At the back of a servo motor, one part closes the housing, carries the rear bearing and gives the encoder its reference. Take the housing's rear face as z = 0, with the motor toward +z. The housing is 75 mm square with a 68 mm bore and corners fluted to clear the motor's mounting bolts; each flute's two sides lie 25.5 mm from the centre lines and meet in an 8 mm radius, and the part must leave the same room. The joint is sealed by a 1.5 mm O-ring, clamped by four M4 screws at (±33.5, ±21.5) and clocked by a 2 mm dowel at (22, -30.5). The 26 × 8 bearing lies from z = 5.5 to -2.5 and must slide without creeping round; a spring and shim need 1.7 mm behind it. It brings 74 N radially. The encoder seats at z = -9.5 on a 15.98 mm spigot, with M3 screws on a 16 mm radius at 55°, 180° and 305° and a 2 mm dowel at 16.2 mm, 90°. Its cover seats at z = -7 round a 40 mm pilot, with M3 screws at (20.5, ±20.5) and (-24, ±13). Live coils end at z = 6 and need 2.5 mm of clearance. We build 12,000 a year.

Bearing and encoder must share one axis. I die-cast the bracket in A380, then turn the spigot, the 26 mm bearing seat and the 16 mm encoder register in one holding, so that they run true to each other.

The plate is 7 mm thick. A 40 mm platform rises 2.5 mm from its back, lifting the encoder to its seat and centring the cover. The bearing hub is 33 mm across. A groove in its bore takes an O-ring that grips the sliding outer ring, with 2.5 mm of wall left behind it.

Blind threads need more depth than the cored plate has, so eight bosses stand inside it, under the seven M3 screws and the encoder's dowel. They stop at z = 2.8, 3.2 mm from the coils. Six ribs, 2.5 mm thick, tie hub and rim together. The threads are blind, so no screw opens a path for water.

The model, in build123d:

```python
"""Rear bracket."""

import math
from build123d import *

LEAD_IN = 0.5  # chamfer on the bores, the spigot and the platform
PITCH = {2: 0.4, 3: 0.5, 4: 0.7}  # ISO metric coarse
DRILL_POINT, JIG_DRILL_POINT = 140, 118
DOWEL_D = 2
DOWEL_IN = 4.5
FLANGE_T = 10
RIBS, RIB_T, RIB_R = 6, 2.5, 0.8  # between hub and rim
CORE_DRAFT = 3
BODY = 75
HOUSING_L = 90
FIN_W = 2
FIN_PLACES = (2.5, 7.5, 12.5, 18.5, 24.5)  # each side of the middle
FLUTE_AT, FLUTE_R = FIN_PLACES[-1] + FIN_W / 2, 8  # corner flutes, which clear the mounting bolts
TIE_X, TIE_Y, TIE_HOLE = 33.5, 21.5, 4.5  # frame screws
FRAME_DOWEL = (22, -30.5)
STATOR_BORE = 68
SPIGOT_L, SPIGOT_PLAY = 4.5, 0.02
GLAND_W, GLAND_DEPTH, GLAND_LAND = 2, 1.2, 1
HOUSING_END = -FLANGE_T - HOUSING_L
BRACKET_T, BRACKET_EDGE_R = 7, 1.2
BRACKET_DRAFT = 2
REAR_HUB_D, REAR_HUB_H, REAR_FLOOR, REAR_ROOM_D = 33, 5.5, -3.5, 61
PLATFORM_D, PLATFORM_H = 40, 2.5  # carries the encoder and centres the cover
REGISTER_D = 16  # H7, centres the encoder
BOSS_D, BOSS_TOP = 7, 2.8  # 3.2 from the coils' ends
REAR_BEARING = (10, 26, 8, 15.1)  # 6000
REAR_BEARING_FACE = HOUSING_END + REAR_HUB_H
REAR_BEARING_BACK = REAR_BEARING_FACE - REAR_BEARING[2]
CREEP_RING_Z = REAR_BEARING_FACE - REAR_BEARING[2] / 2  # an O-ring centres the sliding outer ring and keeps it from creeping round
WAVE_H = 1.4
SHIM_T = 0.3
REAR_SEAT = REAR_BEARING_BACK - WAVE_H - SHIM_T
BASE_SCREW_R, BASE_SCREW_ANGLES = 16, (55, 180, 305)  # uneven, so that it fits one way only
POST_R = 16.2
BOARD_PIN_ANGLES = (90, 212)
EAR_AT = 20.5
LEG_X = -24
LEG_Y = 13


def polar(radius, angle):
    return radius * math.cos(math.radians(angle)), radius * math.sin(math.radians(angle))


def corners(x, y):
    return [(x, y), (-x, y), (-x, -y), (x, -y)]


def lean(depth, angle):
    return depth * math.tan(math.radians(angle))


TIES = corners(TIE_X, TIE_Y)
EARS = [(EAR_AT, EAR_AT), (EAR_AT, -EAR_AT)]
LEGS = [(LEG_X, LEG_Y), (LEG_X, -LEG_Y)]
BASE_SCREWS = [polar(BASE_SCREW_R, a) for a in BASE_SCREW_ANGLES]
BOARD_PINS = [polar(POST_R, a) for a in BOARD_PIN_ANGLES]
BASE_DOWEL = BOARD_PINS[0]  # in line with the reading chip
M3_DEPTH = 8.4
COVER_SCREW_DEPTH = 7.2
DOWEL_DEPTH = DOWEL_IN + 0.2


def half_section(points):
    """A closed outline of (radius, z), to be revolved about Z."""
    with BuildSketch(Plane.XZ) as section:
        with BuildLine():
            Polyline(*points, close=True)
        make_face()
    return section.sketch


def ring_section(bore, outside, z0, z1):
    return half_section([(bore / 2, z0), (outside / 2, z0), (outside / 2, z1), (bore / 2, z1)])


def drill_point(d):
    return lean(d / 2, 90 - DRILL_POINT / 2)


def tap_drill(size, depth):
    """Diameter and full depth of the hole under a blind thread, and the length of the drill's point."""
    core = size - PITCH[size]
    return core, depth + 2 * PITCH[size], drill_point(core)


def tapped_hole(size, depth):
    """A blind tapped hole that goes down from z = 0."""
    core, drilled, point = tap_drill(size, depth)
    with BuildPart() as hole:
        revolve(half_section([(0, 0), (size / 2, 0), (size / 2, -depth), (core / 2, -depth), (core / 2, -drilled), (0, -drilled - point)]), Axis.Z)
    return hole.part


def dowel_hole():
    """A blind reamed hole that goes down from z = 0."""
    r = DOWEL_D / 2
    with BuildPart() as hole:
        revolve(half_section([(0, 0), (r, 0), (r, -DOWEL_DEPTH), (0, -DOWEL_DEPTH - lean(r, 90 - JIG_DRILL_POINT / 2))]), Axis.Z)
    return hole.part


def flutes():
    with BuildSketch() as sketch:
        with Locations(*corners(FLUTE_AT + 15, FLUTE_AT + 15)):
            RectangleRounded(30, 30, FLUTE_R)
    return sketch.sketch


def spigot_outline(bore, root, way):
    """A bracket's spigot with its O-ring groove, from its root to its end."""
    r = (bore - SPIGOT_PLAY) / 2
    steps = [(r, 0), (r, GLAND_LAND), (bore / 2 - GLAND_DEPTH, GLAND_LAND), (bore / 2 - GLAND_DEPTH, GLAND_LAND + GLAND_W), (r, GLAND_LAND + GLAND_W),
             (r, SPIGOT_L - LEAD_IN), (r - LEAD_IN, SPIGOT_L)]
    return [(radius, root + way * height) for radius, height in steps]


def bracket_pocket(hub, rim, floor, top, rib_top, bosses=(), boss_top=0):
    """The cored room between a bracket's hub and its rim, less the ribs and screw bosses that stand in it."""
    way, slant = math.copysign(1, top - floor), lean(abs(top - floor), CORE_DRAFT)
    with BuildPart() as pocket:
        revolve(half_section([(hub / 2, top), (hub / 2 + slant, floor), (rim / 2 - slant, floor), (rim / 2, top)]), Axis.Z)
        fillet(pocket.edges().group_by(Axis.Z)[0 if way > 0 else -1].filter_by(GeomType.CIRCLE), 1.5)
        with BuildSketch(Plane.XY.offset(floor - way)):
            with PolarLocations(rim / 2 - 6, RIBS, start_angle=0 if bosses else 30):
                Rectangle(22, RIB_T + 2 * lean(abs(rib_top - floor) + 1, CORE_DRAFT))
        extrude(amount=rib_top - floor + way, taper=CORE_DRAFT, mode=Mode.SUBTRACT)
        fillet([edge for edge in pocket.edges(Select.NEW) if way * (rib_top - edge.center().Z) > 0.1], RIB_R)
        for x, y in bosses:
            height = boss_top - floor + 1
            with Locations((x, y, floor - 1 + height / 2)):
                Cone(BOSS_D / 2 + lean(height, CORE_DRAFT), BOSS_D / 2, height, mode=Mode.SUBTRACT)
    return pocket.part


def bracket_outline():
    with BuildSketch() as outline:
        Rectangle(BODY, BODY)
        add(flutes(), mode=Mode.SUBTRACT)
        fillet([v for v in outline.vertices() if max(abs(v.X), abs(v.Y)) > BODY / 2 - 1], BRACKET_EDGE_R + 0.5)
    return outline.sketch


def rear_plate():
    with BuildPart() as plate:
        extrude(bracket_outline(), amount=-BRACKET_T, taper=BRACKET_DRAFT)
        fillet(plate.edges().group_by(Axis.Z)[0], BRACKET_EDGE_R / 2)
    return plate.part


def rear_pocket():
    return bracket_pocket(REAR_HUB_D, REAR_ROOM_D, REAR_FLOOR, REAR_HUB_H + 1, 2, [*EARS, *LEGS, *BASE_SCREWS, BASE_DOWEL], BOSS_TOP)


seat, floor, end = REAR_BEARING[1] / 2, REAR_SEAT - HOUSING_END, -BRACKET_T - PLATFORM_H
register, platform = REGISTER_D / 2, PLATFORM_D / 2
with BuildPart() as bracket:
    add(rear_plate())
    revolve(half_section([(0, -BRACKET_T), (platform, -BRACKET_T), (platform, end + LEAD_IN), (platform - LEAD_IN, end), (0, end)]), Axis.Z)
    revolve(half_section([(0, 0), *spigot_outline(STATOR_BORE, 0, 1), (REAR_HUB_D / 2 + 2, SPIGOT_L), (REAR_HUB_D / 2 + 2, REAR_HUB_H), (0, REAR_HUB_H)]), Axis.Z)
    add(rear_pocket(), mode=Mode.SUBTRACT)
    revolve(half_section([(0, REAR_HUB_H), (seat + LEAD_IN, REAR_HUB_H), (seat, REAR_HUB_H - LEAD_IN), (seat, floor), (register, floor),
                          (register, end + LEAD_IN), (register + LEAD_IN, end), (0, end)]), Axis.Z, mode=Mode.SUBTRACT)
    groove = CREEP_RING_Z - HOUSING_END
    revolve(ring_section(REGISTER_D, 2 * (seat + GLAND_DEPTH), groove - GLAND_W / 2, groove + GLAND_W / 2), Axis.Z, mode=Mode.SUBTRACT)
    with Locations(*TIES):
        Hole(TIE_HOLE / 2)
    with Locations(FRAME_DOWEL):
        add(dowel_hole(), mode=Mode.SUBTRACT)
    for face, places, hole in ((-BRACKET_T, EARS + LEGS, tapped_hole(3, COVER_SCREW_DEPTH)), (end, BASE_SCREWS, tapped_hole(3, M3_DEPTH)), (end, [BASE_DOWEL], dowel_hole())):
        with Locations(*[Location((x, y, face), (180, 0, 0)) for x, y in places]):
            add(hole, mode=Mode.SUBTRACT)

result = bracket.part
```
